A cable tube runs through the hollow motor shaft of a robot joint. It turns with the output, at up to 41 rpm, and carries a sensor ring at its rear. Distances from its front end:

- 0 to 9 mm: bonded in a 15 mm seat, with the front end against a shoulder that has a 13 mm bore.
- 12.9 mm: the lip of a 15 mm shaft seal, which spins with the motor shaft at 4,140 rpm and keeps grease in. The tube is pushed through it, rear end first.
- 15 to 75.7 mm: the motor shaft's 16 mm bore, which it must not touch.
- 82.4 to 90 mm: the sensor's carrier, 15 mm bore, slides on for setting. A bearing round the carrier supports the tube.
- Past 91 mm it would rub on a cable bracket.

An 11 mm bundle of cables passes through and must not chafe. 1,500 tubes a year.

The seal decides the material. Its lip passes over the tube at π × 15 mm × 68 rev/s = 3.2 m/s, which would wear a groove in aluminium. Stainless 420 can be hardened and doesn't rust under the lip.

The outside is 14.97 mm over the whole length, so one plunge-ground diameter serves the bond, the seal and the sliding carrier. Plunge grinding leaves no spiral marks that would pump grease past the lip. The gap to the spinning shaft is 0.5 mm all round.

With a 13 mm bore the wall is about 1 mm, and the bundle has 2 mm to spare. The tube is turned from drawn tube before hardening. It is 90 mm long, 1 mm short of the bracket. The rear edge has a 0.5 mm chamfer outside, so that it enters the seal without cutting the lip, and a small one inside for the cables. The front edge needs none inside: it lies against the shoulder, whose bore is flush with the tube's.

CAD program (build123d, mm):

```python
"""Centre tube."""

import math
from build123d import *

BORE = 13
EDGE = 0.3
BREAK = 0.2
LEAD_IN = 0.5  # where a seal's lip goes on
GLUE_GAP = 0.03  # off a bonded seat
TUBE_SEAL = (15, 21, 3)
TUBE_D = TUBE_SEAL[0]
TUBE_L = 90
TUBE_OUT = [(TUBE_D - GLUE_GAP, 0, EDGE), (TUBE_D - GLUE_GAP, TUBE_L, LEAD_IN)]
TUBE_IN = [(BORE, 0), (BORE, TUBE_L, BREAK)]


def corners(outside, inside):
    """The closed outline as (radius, z), with its chamfers."""
    loop, points = outside + inside[::-1], []
    for k, (d, z, *cut) in enumerate(loop):
        for near in (loop[k - 1], loop[(k + 1) % len(loop)]) if cut else ():
            run = math.hypot((near[0] - d) / 2, near[1] - z)
            points.append((d / 2 + (near[0] - d) / 2 * cut[0] / run, z + (near[1] - z) * cut[0] / run))
        if not cut:
            points.append((d / 2, z))
    return points


def section(outside, inside):
    """Half the section of a turned piece."""
    with BuildSketch(Plane.XZ) as sketch:
        with BuildLine():
            Polyline(*corners(outside, inside), close=True)
        make_face()
    return sketch.sketch


with BuildPart() as tube:
    revolve(section(TUBE_OUT, TUBE_IN), Axis.Z)

result = tube.part
```
